Please design the arm that carries one suction pad of a hoist-hung glass lifter. Measure from the frame corner, where the centre lines of two 50 mm square frame tubes meet. Their mitred ends butt on the arm's two flanks, each at 45 degrees to it. A deck plate lies across the top of the tubes.

The pad hangs 236 mm out by two upright cheeks, 51.2 mm apart, that straddle the arm, on two 12 mm clevis pins at 211 and 261 mm, level with the tubes' centre line. A 28 mm coil spring pushes up on the arm's underside at 236 mm. An 8 mm vacuum hose must get into the arm's inside through one flank, 100 mm out, in a grommet that needs a 14 mm hole, and leave at the inner end.

Worst load: 1,960 N down at the pad with the glass flat, or 1,470 N sideways with it upright. Outdoor use. We need 1,200 a year.

The hose has to run inside and the load comes from two directions, so a square tube suits: 50 x 50 x 2.5 mm in S355, the same height as the frame tubes, so the deck lies flat on all of them. It also fits between the cheeks with 0.6 mm a side.

Bending at the corner is 1,960 N x 0.236 m = 463 N m. With a section modulus of about 6,800 mm³ that is 68 MPa.

The arm runs from -70 to 280 mm. A 50 mm tube meeting the flank at 45 degrees covers it from -60 to +10 mm, so the inner end leaves 10 mm for the weld. The outer end leaves 19 mm beyond the last pin's centre.

The pin holes are 12.3 mm through both flanks at mid-height, where vertical bending stresses them least. The 14 mm grommet hole goes through one flank only. Both ends are square saw cuts, so the piece needs only sawing and drilling before it is welded.

The part in CadQuery (millimetres):

```python
"""Pad arm."""

import cadquery as cq

TUBE, TUBE_WALL, TUBE_R = 50, 2.5, 5
ARM_IN, ARM_OUT, PAD_REACH, HOSE_REACH = -70, 280, 236, 100  # along a pad arm, from the corner
GROMMET_HOLE = 14
CLEVIS_X = 25
CLEVIS_HOLE = 12.3


def rounded_bar(size, r):
    return (
        cq.Workplane("YZ")
        .workplane(offset=ARM_IN)
        .rect(size, size)
        .extrude(ARM_OUT - ARM_IN)
        .edges("|X")
        .fillet(r)
    )


arm = rounded_bar(TUBE, TUBE_R).cut(rounded_bar(TUBE - 2 * TUBE_WALL, TUBE_R - TUBE_WALL))

clevis_holes = (
    cq.Workplane("XZ")
    .pushPoints([(PAD_REACH - CLEVIS_X, 0), (PAD_REACH + CLEVIS_X, 0)])
    .circle(CLEVIS_HOLE / 2)
    .extrude(TUBE, both=True)
)
grommet_hole = cq.Workplane("XZ").center(HOSE_REACH, 0).circle(GROMMET_HOLE / 2).extrude(-TUBE)

result = arm.cut(clevis_holes).cut(grommet_hole)
```
